This body holds a motor drive's electronics behind the motor. Datum: shaft axis at the motor's rear face, y up, z rearwards.

- **Motor:** pilot 25.96 mm, 2 mm high; M3 threads on the diagonals at radius 20.5; a slot 3.2 mm wide at y 20.5; O-ring 48 × 1.5 mm. A plug 9.9 × 5.0 mm enters at y -18.9.
- **Rear:** boards 48 × 49 mm, centred at y 0.65 and notched to 5.4 mm radius round the cover's screws, enter on a cover that stops at z 51. Its M3 screws are at x ±25, y -25.0 and 26.3.
- **Top:** a connector box rests at y 29.9. Its M3 screws, in sockets 6 mm wide and 1.8 deep, are at x ±17, z 8 and x ±15, z 43. Cable hatch 34 × 26 mm at z 26. A foam frame 47.6 × 47.8 mm, 3 wide, centred at z 25.5, goes from 1.5 to 1.0 mm.

IP41, 20,000 yearly.

Five closed sides with many seats, 20,000 times a year, point to die casting; A380 also spreads heat. The core draws out rearwards with 1.4° draft and still clears the boards. Sides and bottom lean 0.7° outside. The top stays level for the box, so a slide forms its groove, hatch and studs.

Walls are 3.4 mm at the rear rim, and posts of 4 mm radius carry the cover's threads. The 4 mm front wall has a bored 26 mm pilot seat. The four screws into the motor alone would allow four positions, so a 3 mm peg enters the motor's slot. The O-ring groove is 1.15 mm deep and squeezes the 1.5 mm cord by 23%.

On top, a 1.0 mm groove sets the foam's squeeze while box and housing meet face to face. Square walls would give the slide no draft, so they lean in by 5° toward the groove's floor, which still leaves the foam 0.4 mm a side. Studs of 5.6 mm, 1.6 mm high, locate the box and lengthen its threads to at least 5.2 mm.

CAD program (CadQuery, mm):

```python
"""Electronics housing. HATCH_Y, BOX_SEAL_Y and the y values in STUDS count from the motor's front face, MOTOR_L ahead of z = 0."""

import math
import cadquery as cq

STOCK, CAST_R = 0.3, 0.6  # left on cast faces that are machined; inside corners of castings
TAP_DRILL, CLEAR_M3 = {3: 2.5, 4: 3.3}, 3.4
GASKET_GAP = 1.0
GASKET_W = 3.0
FLANGE = 57.2
AXIS_Z = FLANGE / 2
MOTOR_L = 56.0
PILOT_D = 26.0
FIX_R = 20.5
KEY_D = 3.0
KEY_H = 1.8
LEAD_WINDOW = (11.4, 6.0)
LEAD_CORNER = 1.5
HOUSING_WINDOW_R = 18.9
HOUSING_H = 58.5
HOUSING_L = 51.0
HOUSING_WALL = 3.4
HOUSING_FRONT = 4.0
HOUSING_R, HOUSING_DRAFT, HOUSING_CORE_DRAFT = 3.6, 0.7, 1.4
HOUSING_MID = HOUSING_H / 2 - AXIS_Z
HOUSING_TOP = HOUSING_H - AXIS_Z
COVER_SCREWS = (FLANGE - 2 * HOUSING_R, HOUSING_H - 2 * HOUSING_R)
POST_R = 4.0
POST_THREAD, POST_DRILLED = 8.0, 9.5
O_RING, O_RING_CORD, O_GROOVE_W, O_GROOVE_DEEP = 48.0, 1.5, 2.2, 1.15
HATCH_W, HATCH_L, HATCH_Y = 34.0, 27.0, 82.0  # cable way from the housing into the box
BOX_SEAL_W, BOX_SEAL_L, BOX_SEAL_Y = 47.6, 47.8, 81.5
STUD_D, STUD_H = 5.6, 1.6  # tapped studs that locate the box
STUDS = [(side * x, y) for x, y in ((17.0, 64.0), (15.0, 99.0)) for side in (-1, 1)]  # the front pair stands clear of solder tails under a board in the box


def polar(r, degrees):
    return r * math.cos(math.radians(degrees)), r * math.sin(math.radians(degrees))


def corners(pitches):
    return [(sx * pitches[0] / 2, sy * pitches[1] / 2) for sx, sy in ((1, 1), (-1, 1), (-1, -1), (1, -1))]


def slope(length, degrees):
    return length * math.tan(math.radians(degrees))


def rounded(width, length, r):
    return cq.Sketch().rect(width, length).vertices().fillet(r)


def turned(*points):
    """A profile of (radius, z) points, revolved about z."""
    return cq.Workplane("XZ").polyline(points).close().revolve(360, (0, 0, 0), (0, 1, 0))


def tapped_hole(top, thread, drilled, way=-1, size=3):
    """A blind tapped hole from the face at z = top, with the drill's point."""
    core = TAP_DRILL[size] / 2
    return turned((0, top), (size / 2, top), (size / 2, top + way * thread), (core, top + way * thread), (core, top + way * drilled), (0, top + way * (drilled + slope(core, 20))))


def room_outline(z, width, length, screws, post_r, blend):
    """A rectangle that gives way to a round post at each corner screw."""
    px, py = screws[0] / 2, screws[1] / 2
    reach = post_r + blend
    # centres of the blends from the post into the side and into the top
    side_x = width / 2 - blend
    side_y = py - math.sqrt(reach**2 - (px - side_x) ** 2)
    top_y = length / 2 - blend
    top_x = px - math.sqrt(reach**2 - (py - top_y) ** 2)
    share = blend / reach
    quarter = [
        (width / 2, side_y),
        (side_x + share * (px - side_x), side_y + share * (py - side_y)),
        (top_x + share * (px - top_x), top_y + share * (py - top_y)),
        (top_x, length / 2),
    ]
    outline = cq.Workplane("XY", origin=(0, HOUSING_MID, z)).moveTo(width / 2, -side_y)
    for sx, sy in ((1, 1), (-1, 1), (-1, -1), (1, -1)):
        start, *ends = [(sx * x, sy * y) for x, y in quarter[:: sx * sy]]
        outline = outline.lineTo(*start)
        for end in ends:
            outline = outline.tangentArcPoint(end, relative=False)
    return outline.close().val()


FIXINGS = [polar(FIX_R, a) for a in (45, 135, 225, 315)]


def housing_top(rise=0.0):
    """The housing's top as a workplane: x across, y toward the motor (-z), from the middle of the box seal."""
    return cq.Workplane(cq.Plane(origin=(0, HOUSING_TOP + rise, BOX_SEAL_Y - MOTOR_L), xDir=(1, 0, 0), normal=(0, 1, 0)))


def frame_groove(width, length, band, deep, angle):
    """The room of a frame-shaped groove in the housing's top, both its walls leaning in toward its floor."""
    island = housing_top().placeSketch(rounded(width - 2 * band, length - 2 * band, 2)).extrude(-deep, taper=-angle)
    return housing_top().placeSketch(rounded(width, length, band + 2)).extrude(-deep, taper=angle).cut(island)


def housing_room():
    """The room that a core leaves: drafted from its mouth, with a round edge at its floor."""
    rim = HOUSING_L + STOCK
    width, length = FLANGE - 2 * HOUSING_WALL, HOUSING_H - 2 * HOUSING_WALL
    lean = slope(rim - HOUSING_FRONT, HOUSING_CORE_DRAFT)
    floor = room_outline(HOUSING_FRONT, width - 2 * lean, length - 2 * lean, COVER_SCREWS, POST_R + lean, 2 - lean)
    mouth = room_outline(rim, width, length, COVER_SCREWS, POST_R, 2)
    room = cq.Workplane(obj=cq.Solid.makeLoft([floor, mouth], True))
    return room.faces("<Z").edges().fillet(CAST_R)


def housing_casting():
    rim = HOUSING_L + STOCK
    lean = slope(rim, HOUSING_DRAFT)
    # sides and bottom are drafted; the top, which carries the box, is level
    front = rounded(FLANGE - 2 * lean, HOUSING_H - lean, HOUSING_R - lean)
    back = rounded(FLANGE, HOUSING_H, HOUSING_R)
    casting = (
        cq.Workplane("XY")
        .placeSketch(
            front.moved(cq.Location((0, HOUSING_MID + lean / 2, 0))),
            back.moved(cq.Location((0, HOUSING_MID, rim))),
        )
        .loft(ruled=True)
        .cut(housing_room())
    )
    # front wall: peg, lead window, screw holes and O-ring groove
    peg = cq.Workplane("XY").center(0, FIX_R).circle(KEY_D / 2).extrude(-KEY_H, taper=8)
    lead_window = (
        cq.Workplane("XY", origin=(0, -HOUSING_WINDOW_R, HOUSING_FRONT))
        .placeSketch(rounded(*LEAD_WINDOW, LEAD_CORNER))
        .extrude(-HOUSING_FRONT, taper=-5.5)
    )
    screw_holes = cq.Workplane("XY").pushPoints(FIXINGS).circle(CLEAR_M3 / 2 + 0.3).extrude(HOUSING_FRONT, taper=5.5)
    middle = (O_RING + O_RING_CORD) / 2 + 0.2
    o_groove = turned(
        (middle - O_GROOVE_W / 2 - 0.1, 0),
        (middle + O_GROOVE_W / 2 + 0.1, 0),
        (middle + O_GROOVE_W / 2 - 0.1, O_GROOVE_DEEP),
        (middle - O_GROOVE_W / 2 + 0.1, O_GROOVE_DEEP),
    )
    casting = casting.union(peg).cut(lead_window).cut(screw_holes).cut(o_groove)
    # top: gasket groove, cable hatch and four studs
    hatch = (
        housing_top()
        .center(0, BOX_SEAL_Y - HATCH_Y)
        .placeSketch(rounded(HATCH_W, HATCH_L, 4))
        .extrude(-2 * HOUSING_WALL, taper=5)
    )
    studs = housing_top().pushPoints([(x, BOX_SEAL_Y - y) for x, y in STUDS]).circle(STUD_D / 2).extrude(STUD_H, taper=5)
    return (
        casting.cut(frame_groove(BOX_SEAL_W + 1, BOX_SEAL_L + 1, GASKET_W + 1, GASKET_GAP, 5))
        .cut(hatch)
        .union(studs)
    )


# the rim is faced to length and the pilot bored
facing = cq.Workplane("XY", origin=(0, 0, HOUSING_L)).rect(2 * FLANGE, 2 * FLANGE).extrude(10 * STOCK)
pilot = cq.Workplane("XY").circle(PILOT_D / 2).extrude(HOUSING_FRONT)
housing = housing_casting().cut(facing).cut(pilot)

cover_hole = tapped_hole(HOUSING_L, POST_THREAD, POST_DRILLED)
for x, y in corners(COVER_SCREWS):
    housing = housing.cut(cover_hole.translate((x, y + HOUSING_MID, 0)))

stud_holes = (
    housing_top(STUD_H)
    .pushPoints([(x, BOX_SEAL_Y - y) for x, y in STUDS])
    .circle(1.5)
    .extrude(-(STUD_H + 2 * HOUSING_WALL))
)
housing = housing.cut(stud_holes)

result = housing
```
